Some joints in a block-built toy robot go through three blocks in a row and need one connector.

Requirements:
- Three blocks, each 7.8 mm thick, at 8 mm pitch. Holes are 4.9 mm, slightly narrower in the middle than at the ends, with counterbores of 6.2 x 0.8 mm at both faces.
- One block goes on from one end, the other two from the other end, one after the other.
- The outer blocks are held firmly, yet go on and come off by hand with 30 N at most.
- The middle block has to slide past the end that holds the outer one. In two places no third block follows; there two more of these connectors, through the same two blocks and a third, trap the middle one. Until that third block is on, the connectors' grip alone must keep the middle one from sliding along them under the blocks' own weight.
- Flush with the outer faces.
- 240,000 are needed a year.

With one block on one side and two on the other, the 6.0 mm collar sits one unit from one end. The arms are 7.9 and 15.9 mm long, 23.8 mm in all. Both tips are slotted over 6.5 mm and carry an oval lip of 5.4 mm, which closes in the hole and opens in the last counterbore.

The middle block is the special case. A plain 4.85 mm shank would let it slide. So the shank has a light belly, 4.96 mm across, just where the hole is narrowest. A window 6.4 mm long and 1.1 mm wide lets the belly give, at an estimated 12 N. Between the window and the tip's slot, 2 mm of solid wall keeps the two springs apart.

Acetal takes the repeated bending, and injection moulding forms window and slots in one shot.

The model, in CadQuery:

```python
"""Long pin. A window lets its middle unit spring, so that the oval belly there slides through a block with about 12 N"""

from math import radians, tan
import cadquery as cq

U = 8
CBORE_H = 0.8
DRAFT = 0.55  # the blocks' faces lean by 0.04 mm
LEAN = tan(radians(DRAFT))
PIN_D, PIN_L, PIN_BORE, COLLAR_D = 4.85, 7.9, 2.85, 6.0
GRIP_D, GRIP_L, BELLY_D = 4.98, 2.6, 4.96  # a pin is wider than its hole only where a slot lets it give
LIP_D, LIP_H, LIP_RAMP, LIP_LEAD = 5.4, 0.8, 0.25, 0.45  # a pin goes in and comes out with about 22 N
SLOT_W, SLOT_L, WINDOW_L = 1.1, 6.5, 6.4


def ovals(*rows):
    """A solid along Z through (z, size along X, size along Y) ovals."""
    wires = [
        cq.Workplane("XY", origin=(0, 0, z)).ellipse(long / 2, short / 2, rotation_angle=90).val()
        for z, short, long in rows
    ]
    return cq.Workplane(obj=cq.Solid.makeLoft(wires, True))


def pin_end(tip):
    """One end of a friction pin, along +Z from the middle of its collar. Grip and lip are oval: they stand out only the way that the slot closes."""
    lip = tip - LIP_H
    grip = max(lip - GRIP_L, CBORE_H + 1)
    bore = cq.Workplane(obj=cq.Solid.makeCone(PIN_BORE / 2, PIN_BORE / 2 + tip * LEAN, tip))
    return (
        cq.Workplane("XY")
        .circle(COLLAR_D / 2)
        .extrude(CBORE_H)
        .union(cq.Workplane("XY").circle(PIN_D / 2).extrude(grip - 0.7))
        .union(ovals((grip - 0.7, PIN_D, PIN_D), (grip, PIN_D, GRIP_D), (lip, PIN_D, GRIP_D),
                     (lip + LIP_RAMP, PIN_D, LIP_D), (tip - LIP_LEAD, PIN_D, LIP_D), (tip, PIN_D - 0.2, PIN_D - 0.1)))
        .cut(bore)
    )


def slot_corners(tip):
    """Half width and height of a pin's slot at its round root and just past the tip, toward which it widens."""
    return (SLOT_W / 2, tip - SLOT_L + SLOT_W / 2), (SLOT_W / 2 + SLOT_L * LEAN, tip + 0.1)


def pin_slot(tip):
    """The slot that lets a pin's lip close."""
    (root_y, root_z), (end_y, end_z) = slot_corners(tip)
    return (
        cq.Workplane("YZ")
        .moveTo(root_y, root_z)
        .lineTo(end_y, end_z)
        .lineTo(-end_y, end_z)
        .lineTo(-root_y, root_z)
        .threePointArc((0, root_z - SLOT_W / 2), (root_y, root_z))
        .close()
        .extrude(U / 2, both=True)
    )


def friction_pin(tip, twist=0):
    """Its lower end is one unit long, and turned by twist against the upper one."""
    upper = pin_end(tip).cut(pin_slot(tip))
    lower = (
        pin_end(PIN_L)
        .cut(pin_slot(PIN_L))
        .rotate((0, 0, 0), (0, 0, 1), twist)
        .rotate((0, 0, 0), (1, 0, 0), 180)
    )
    return upper.union(lower)


belly = (
    ovals((-1.5, PIN_D - 0.1, PIN_D - 0.1), (-0.5, PIN_D - 0.02, BELLY_D), (0.5, PIN_D - 0.02, BELLY_D), (1.5, PIN_D - 0.1, PIN_D - 0.1))
    .cut(cq.Workplane("XY").circle(PIN_BORE / 2 + 0.5).extrude(U / 2, both=True))
    .translate((0, 0, U / 2))
)
window = (
    cq.Workplane("YZ")
    .center(0, CBORE_H + 0.2 + WINDOW_L / 2)
    .slot2D(WINDOW_L, SLOT_W, 90)
    .extrude(U / 2, both=True)
)

result = belly.union(friction_pin(PIN_L + U)).cut(window)
```
